- A camera drone stands on three of these, one at the tip of each leg.
- A leg ends in two thin plates with the foot between them, held by one M3 screw across.
- The plates lean together toward the ground, 1.75° each. Four millimetres below the screw's axis the gap between them is 11.5 mm.
- The plates' ends are rounded, 10.5 mm about the screw. They should stay at least 5 mm off the ground.
- A landing puts up to 100 N on one foot, on concrete, gravel or grass.
- Wet grass and grit are normal.
- 600 a year.

A round foot works at any angle and can be turned to a fresh place when worn. I turn it from acetal rod, which is tough, slides over rough ground and takes up little water. At 32 mm across it holds the plates' ends 5.5 mm clear of the ground.

The leaning plates are the awkward part. From the top of the disc down to the plates' ends their gap narrows by 1.6 mm, so a full-width disc would jam at those ends. Only a boss 8 mm across touches them. It is 11.5 mm long, to suit the gap at its own lower edge, where it is tightest. The rim is 1 mm narrower, and so clears the plates even at their tips.

Chamfers of 1.5 mm keep the rim from catching. The hole is a plain 3.4 mm.

CAD program (CadQuery, mm):

```python
"""Foot."""

import math
import cadquery as cq

PLATE = 2
M3_CLEAR = 3.4
CLAMP_H = 16
LEG_LEAN = 1.75
FOOT_AT = (122, -331.6)
FOOT_D = 32
FOOT_EDGE = 1.5
FOOT_BOSS = 8


def polar(radius, angle):
    return radius * math.cos(math.radians(angle)), radius * math.sin(math.radians(angle))


def turned(x, y, angle):
    c, s = polar(1, angle)
    return x * c - y * s, x * s + y * c


def leg_gap(height):
    """Half the room between a leg's two plates, which lean together toward the foot."""
    return CLAMP_H / math.cos(math.radians(LEG_LEAN)) + height * math.tan(math.radians(LEG_LEAN))


def leg_height(on_plate):
    return turned(on_plate, CLAMP_H + PLATE / 2, LEG_LEAN)[0]


FOOT_W = round(2 * leg_gap(leg_height(FOOT_AT[1]) - FOOT_BOSS / 2), 2)
FOOT_RIM_W = FOOT_W - 1

result = (
    cq.Workplane("XY")
    .cylinder(FOOT_RIM_W, FOOT_D / 2)
    .edges("%CIRCLE")
    .chamfer(FOOT_EDGE)
    .union(cq.Workplane("XY").cylinder(FOOT_W, FOOT_BOSS / 2))
    .faces(">Z")
    .workplane()
    .hole(M3_CLEAR)
)
```
